This is the front wall of a welded box beam that carries a welding head, 280 mm deep and 6,600 long over two 20 mm end plates. At full reach the beam bears 25 kN m, and the wall takes half of a 22 kN shear. Positions count from the wall's middle, along and up. A control box at (3,150, 15) has M5 studs at 252 x 187 mm and two M5 screws 170 mm apart. A junction box at (-2,995, 0) has studs at 202 x 117 and screws 136 apart. Cables enter the beam at (-2,965, 40) and (3,190, 93) through rubber bushes for 26 mm holes. The beam's ends are covered in service, so nobody can then reach behind the wall. Operators touch its outside. 40 a year.

Everything on this wall has to be fixed from outside, so its plate must hold threads. 8 mm of S235 gives an M5 screw 1.6 diameters of thread.

That thickness is ample for the load: half of 22 kN over 280 x 8 mm is 5 MPa of shear. The plate is 6,560 mm long, which is the beam less its two end plates, and it runs the full 280 mm depth so that the flanges fit between the walls.

Laser cutting brings the outline, ten of the twelve M5 positions and the two 26 mm cable holes in one setting, so the boxes line up without marking out. The outline's outer edges are broken by 0.5 mm for the operator's hands. The inner edges stay square for welding.

Two of the control box's stud holes, at (3,276, 108.5) and (3,276, -78.5), are left out of the laser cutting and of the model below. They lie 4 mm from the wall's end. Cut with the rest, they would have only 1.5 mm of metal beside the thread, and the end plate's weld would run into them. Both are drilled and tapped when the end plate is welded on and the weld ground flush, with the control box as template.

CAD program (OpenSCAD, mm):

```openscad
// Boom front.

$fn = 96;

SMALL_HOLE = 26;
BOOM_TAIL = -4420;
BOOM_L = 6600;
BOOM_H = 280;
BOOM_WEB_T = 8;
BOOM_END_T = 20;
BOOM_X = BOOM_TAIL + BOOM_L / 2;
POST_INSET = 14;
CONTROL_BOX = [280, 215];
CONTROL_X = 2030;
CONTROL_Z = 15;
CONTROLLER_SCREWS = 170;
JUNCTION_BOX = [230, 145];
JUNCTION_X = -4115;
TAIL_HOLE_AT = [30, 40];  // into the boom
CONTROL_HOLE_AT = [40, 78];
STRIP_SCREWS = 136;
EDGE_BREAK = 0.5;  // on the large plates' cut edges that a hand meets
BOTH = [-1, 1];
eps = 0.01;

function corners(w, h, x = 0, y = 0) =
    [for (i = BOTH, j = BOTH) [x + i * w / 2, y + j * h / 2]];

function pair(span, x = 0, y = 0) =
    [for (s = BOTH) [x + s * span / 2, y]];

function box_posts(box, x = 0, y = 0) =
    corners(box[0] - 2 * POST_INSET, box[1] - 2 * POST_INSET, x, y);

module drill(places, d, depth) {
    for (p = places)
        translate([p[0], p[1], -eps])
            cylinder(d = d, h = depth + 2 * eps);
}

// A plate with its top edges broken
module plate(l, h, t) {
    hull() {
        linear_extrude(t - EDGE_BREAK)
            square([l, h], center = true);
        linear_extrude(t)
            square([l - 2 * EDGE_BREAK, h - 2 * EDGE_BREAK], center = true);
    }
}

BOOM_PLATE_L = BOOM_L - 2 * BOOM_END_T;
BOOM_CABLE_HOLES = [
    [JUNCTION_X + TAIL_HOLE_AT[0], TAIL_HOLE_AT[1]],
    [CONTROL_X + CONTROL_HOLE_AT[0], CONTROL_Z + CONTROL_HOLE_AT[1]]
];

// The control box's other two posts, at the wall's end, get their holes when the end plate is welded on
control_posts = box_posts(CONTROL_BOX, CONTROL_X, CONTROL_Z);
screws = concat(
    [control_posts[0], control_posts[1]],
    pair(CONTROLLER_SCREWS, CONTROL_X, CONTROL_Z),
    box_posts(JUNCTION_BOX, JUNCTION_X),
    pair(STRIP_SCREWS, JUNCTION_X)
);

difference() {
    plate(BOOM_PLATE_L, BOOM_H, BOOM_WEB_T);
    translate([-BOOM_X, 0, 0]) {
        drill(screws, 5, BOOM_WEB_T);
        drill(BOOM_CABLE_HOLES, SMALL_HOLE, BOOM_WEB_T);
    }
}
```
